Joins the two levers of a hand punch for good, and lets them swing 15°. Heights are from the outer face of the lowest plate.

- Outer lever: plates at 0 to 2 mm (7 mm hole) and 17.1 to 19.1 mm (6 mm hole). The rivet stays fixed in this lever.
- Inner lever: walls at 2.3 to 4.3 mm and 14.8 to 16.8 mm, both with 7 mm holes. It must swing freely, never pinched.
- Between these walls sits a spring coil, 7.9 mm inside when wound tightest.
- Load across the axis: 1,260 N, shared equally by both sides.
- The joint with everything on it must fit a carton 25 mm deep.
- Put in from below through all four walls, without adjustment by a fitter.
- Damp storage.
- 100,000 a year.

Closing a plain rivet would squeeze the plates onto the inner lever. This one has a conical shoulder that ends at 17.1 mm. The upper plate seats there, and the tail is rolled to a fixed height, so the inner lever keeps its 0.3 mm on each side.

The 6.85 mm shank runs in the 7 mm holes and clears the coil. Above the shoulder the tail tapers from 6 to 5.9 mm, which also leads it through walls and coil. The smallest loaded section is 6 mm across: 630 / 28.3 ≈ 22 MPa in shear.

The head is 10 mm across and 2 mm high. The hollow end is rolled out to 8.5 mm and stands about 1 mm high, so the joint is about 22 mm thick.

Soft C10C steel suits both cold heading and rolling over. Zinc plating protects it from damp.

The model, in FreeCAD:

```python
"""Pivot rivet. Its tapered tail and conical shoulder lead it through walls and coil. The upper plate seats on that shoulder,
and the tail is rolled to a fixed height, so that the outer lever's plates don't pinch the inner lever."""

import FreeCAD as App
import Part
from FreeCAD import Vector

SHEET, WIDTH, SIDE_PLAY = 2, 14.5, 0.3
HALF = WIDTH / 2
WIDE = HALF + SIDE_PLAY + SHEET  # half the width over the joint plates
PIVOT_HOLE, PIVOT_TAIL_HOLE = 7, 6
RUNNING_PLAY, RIVET_PLAY = 0.15, 0.1
PIVOT_HEAD_D, PIVOT_HEAD_H = 10, 2
SHOULDER_AT, SHOULDER_L = 2 * WIDE - SHEET, 0.8  # the pivot's conical shoulder
ROLL_LAND, ROLL_SHAPE = 0.3, 0.35  # a rolled bead's straight side, and its crown to its width
HOLLOW, FLOOR_SHAPE = 0.3, 0.3  # depth of a rivet's hollow, and of its cone to its bore
PIVOT_RIVET = (PIVOT_HEAD_D, PIVOT_HEAD_H, 1.5,
               [(PIVOT_HOLE - RUNNING_PLAY, SHOULDER_AT - SHOULDER_L), (PIVOT_TAIL_HOLE, SHOULDER_AT),
                (PIVOT_TAIL_HOLE - RIVET_PLAY, 2 * WIDE)], 4.2, 8.5)


def rolled_end(z, bore, roll_d):
    """The bead of a tube's end, rolled outward over a face at z."""
    crown = z + ROLL_LAND + (roll_d - bore) / 2 * ROLL_SHAPE
    outer_top = Vector(roll_d / 2, 0, z + ROLL_LAND)
    outer = Vector(roll_d / 2, 0, z)
    inner = Vector(bore / 2, 0, z)
    inner_top = Vector(bore / 2, 0, z + ROLL_LAND)
    profile = Part.Wire([
        Part.LineSegment(outer_top, outer).toShape(),
        Part.LineSegment(outer, inner).toShape(),
        Part.LineSegment(inner, inner_top).toShape(),
        Part.Arc(inner_top, Vector((roll_d + bore) / 4, 0, crown), outer_top).toShape(),
    ])
    return Part.Face(profile).revolve(Vector(0, 0, 0), Vector(0, 0, 1), 360)


def hollow_rivet(head_d, head_h, edge_r, shank, bore, roll_d):
    """A rivet as set: the head below z = 0, then its shank, then the hollow end rolled over."""
    grip = shank[-1][1]
    head = Part.makeCylinder(head_d / 2, head_h, Vector(0, 0, -head_h))
    head = head.makeFillet(edge_r, [e for e in head.Edges if e.CenterOfMass.z < -0.9 * head_h])
    points = [(0, 0), (shank[0][0] / 2, 0), *((d / 2, z) for d, z in shank), (bore / 2, grip),
              (bore / 2, grip - HOLLOW), (0, grip - HOLLOW - bore * FLOOR_SHAPE), (0, 0)]
    profile = Part.makePolygon([Vector(x, 0, z) for x, z in points])
    body = Part.Face(profile).revolve(Vector(0, 0, 0), Vector(0, 0, 1), 360)
    return head.fuse(body).fuse(rolled_end(grip, bore, roll_d)).removeSplitter()


result = hollow_rivet(*PIVOT_RIVET)
Part.show(result)
```
